Each outer conveyor's support has two side walls, and a lift-off belt bed that stands between them. Design the bar that joins the walls and carries the bed. It is used four times per machine, 1200 a year.

Datum: the roller axles' height, on the belt's centre line.

- Walls: inner faces at ±134.96 mm, held by M6 screws 39 and 78 mm below datum. On the infeed, the pack guides' M6 studs take the place of the upper screws.
- Bed: its side bars rest 12.7 mm below datum. Dowels of 5 mm, standing 8 mm proud at ±128.5 mm, locate them.
- Belt: 225 mm wide, it returns 16 to 17 mm below datum and must pass freely.
- Foot: 91 mm below datum, on levelling nuts of two upright M6 screws at ±84 mm.

Count on bed and pack together, 80 N, on one side. The bar gets wet.

The belt has to return between the points that carry the bed, so the bar becomes a U: a chord 30 mm high with a horn at each end. The horn tips are 12 mm wide and leave 10 mm beside the belt. Lower down the horns are 20 mm wide, because the wall screws' tapped holes run 18.5 mm deep including the drill's point.

With 80 N on one horn, 44.5 mm outside the foot screw, the chord sees 3560 N·mm. Where the 6.6 mm screw hole leaves 6.1 mm of its 12.7 mm thickness, that is about 4 MPa.

I choose 6061-T6 plate. It doesn't rust and machines fast. A laser cuts the blank with some stock, and milling brings feet, tips and ends to size. The dowel holes are reamed for a press fit. Two cross holes at ±60 mm hold the blank on its fixture.

The part in FreeCAD (millimetres):

```python
"""Cross bar."""

import FreeCAD as App
import Part
from FreeCAD import Vector

X, Y, Z = Vector(1, 0, 0), Vector(0, 1, 0), Vector(0, 0, 1)
SIDES = (1, -1)
THIN = 1.52
SHEET = 3.04
PITCH = {3: 0.5, 4: 0.7, 5: 0.8, 6: 1, 8: 1.25, 10: 1.5, 16: 2}
CLEAR = {3: 3.4, 4: 4.5, 5: 5.5, 6: 6.6, 8: 9}
DRILL_POINT, TAP_RUN = 0.3, 3  # a drill's cone in diameters; the hole beyond a thread in pitches
RAIL_BOLT_X = 84
LIP_GAP = 5
JACK_H = 14
BED_X = 138
SUPPORT_H = 100
BAR_W, BAR_H = 15.875, 25.4
BAR_X = BED_X - THIN - BAR_W / 2
CROSS_T, CROSS_CHORD, CROSS_FOOT = 12.7, 30, JACK_H - LIP_GAP - SUPPORT_H
CROSS_HORN, HORN_TIP, HORN_TAPER = 20, 12, (-22, -33)  # the belt returns between the tips, 10 clear of each
WALL_SCREWS, WALL_THREAD = (-39, -78), 14
DOWEL_D = 5
DOWEL_DEEP = 12
DOWEL_SEAT_D = DOWEL_D - 0.02
DOWEL_PILOT = (4.8, DOWEL_DEEP + 1)
CROSS_FIXING_X = 60


def drill(points, face_way, diameter, depth):
    """Holes into the face that looks along face_way."""
    return [Part.makeCylinder(diameter / 2, depth, Vector(*point), -face_way) for point in points]


def blind(points, face_way, diameter, depth):
    """Holes that end in the drill's point."""
    cones = [
        Part.makeCone(diameter / 2, 0, DRILL_POINT * diameter, Vector(*point) - face_way * depth, -face_way)
        for point in points
    ]
    return drill(points, face_way, diameter, depth) + cones


def core(size):
    """The tap drill of a coarse thread."""
    return round(size - PITCH[size], 1)


def tap(points, face_way, size, depth):
    """Blind tapped holes, drilled deeper than the thread."""
    return drill(points, face_way, size, depth) + blind(points, face_way, core(size), depth + TAP_RUN * PITCH[size])


def dowel_seats(points, face_way, diameter=DOWEL_SEAT_D):
    """Drilled and reamed."""
    return blind(points, face_way, *DOWEL_PILOT) + drill(points, face_way, diameter, DOWEL_DEEP)


def cross_bar_blank(stock=0):
    """The outline, with so much stock all round."""
    end, foot, top = BED_X - SHEET + stock, CROSS_FOOT - stock, stock - BAR_H / 2
    tip, horn, chord = (size + 2 * stock for size in (HORN_TIP, CROSS_HORN, CROSS_CHORD))
    half = [(end, foot), (end, top), (end - tip, top), (end - tip, HORN_TAPER[0], 8), (end - horn, HORN_TAPER[1], 4), (end - horn, foot + chord, 10)]
    corners = [*half, *((-x, *rest) for x, *rest in reversed(half))]
    points = [Vector(corner[0], CROSS_T / 2, corner[1]) for corner in corners]
    blank = Part.Face(Part.makePolygon(points + points[:1])).extrude(Y * -CROSS_T)
    for x, z, *radius in corners:
        if radius:
            edges = [e for e in blank.Edges if e.CenterOfMass.distanceToPoint(Vector(x, 0, z)) < 0.01]
            blank = blank.makeFillet(radius[0], edges)
    return blank


def cross_fixing(foot):
    """The holes for the milling fixture, as (x, z)"""
    return [(side * CROSS_FIXING_X, foot + CROSS_CHORD / 2) for side in SIDES]


blank = cross_bar_blank()
foot = CROSS_FOOT
bolt_x = RAIL_BOLT_X

end = BED_X - SHEET
holes = drill([(x, CROSS_T / 2, z) for x, z in cross_fixing(foot)], Y, CLEAR[6], CROSS_T)
holes += drill([(side * bolt_x, 0, foot) for side in SIDES], -Z, CLEAR[6], CROSS_CHORD)
holes += dowel_seats([(side * BAR_X, 0, -BAR_H / 2) for side in SIDES], Z)
for side in SIDES:
    holes += tap([(side * end, 0, z) for z in WALL_SCREWS], X * side, 6, WALL_THREAD)

result = blank.cut(holes).removeSplitter()
Part.show(result)
```
